A robot's hollow aluminium arm has two round assembly openings, one above and one below. Each needs a closure.

- Opening: 50 mm diameter in a flat wall 8 mm thick. The wall may be recessed and tapped around it, out to 33.5 mm from the opening's centre, where the flat face ends.
- Nothing may stand out of the arm's face.
- The closure keeps dust and fingers out. It carries no load and need not seal against water.
- It comes off only when the joint behind it is serviced.
- It should match the white painted arm.
- Two per robot, 600 a year.

With no load to carry, a flat disc is enough. It is laser-cut from 2 mm 5052 sheet, 66 mm across, and lies in a 2 mm recess so that it ends flush. That leaves a ring 8 mm wide around the 50 mm opening for support and screws.

Four M3 countersunk screws sit on a 57 mm circle. The countersinks are 6.7 mm wide and 1.7 mm deep, so they just fit the sheet and the heads do not stand out of the face. They also stay clear of the opening's edge, by about 0.1 mm. The holes are drilled and countersunk in a jig after cutting. The disc is then tumbled to take off the burrs and painted like the arm.

The part in CadQuery (millimetres):

```python
"""Link cover."""

import math
import cadquery as cq


def sin(angle):
    return math.sin(math.radians(angle))


def cos(angle):
    return math.cos(math.radians(angle))


def polar(radius, angles, x=0):
    return [(x + radius * cos(a), radius * sin(a)) for a in angles]


def circle_of(diameter, count, start=0, x=0):
    return polar(diameter / 2, [start + 360 * k / count for k in range(count)], x)


CLEARANCE = {3: 3.4, 4: 4.5, 5: 5.5, 8: 9}
COVER_D = 66
COVER_T = 2
COVER_SCREWS = circle_of(57, 4, 45)
COUNTERSINK_D = 2.24 * 3

cover = (
    cq.Workplane("XY")
    .circle(COVER_D / 2)
    .extrude(COVER_T)
    .faces(">Z")
    .workplane(origin=(0, 0, COVER_T))
    .pushPoints(COVER_SCREWS)
    .cskHole(CLEARANCE[3], COUNTERSINK_D, 90)
)

result = cover
```
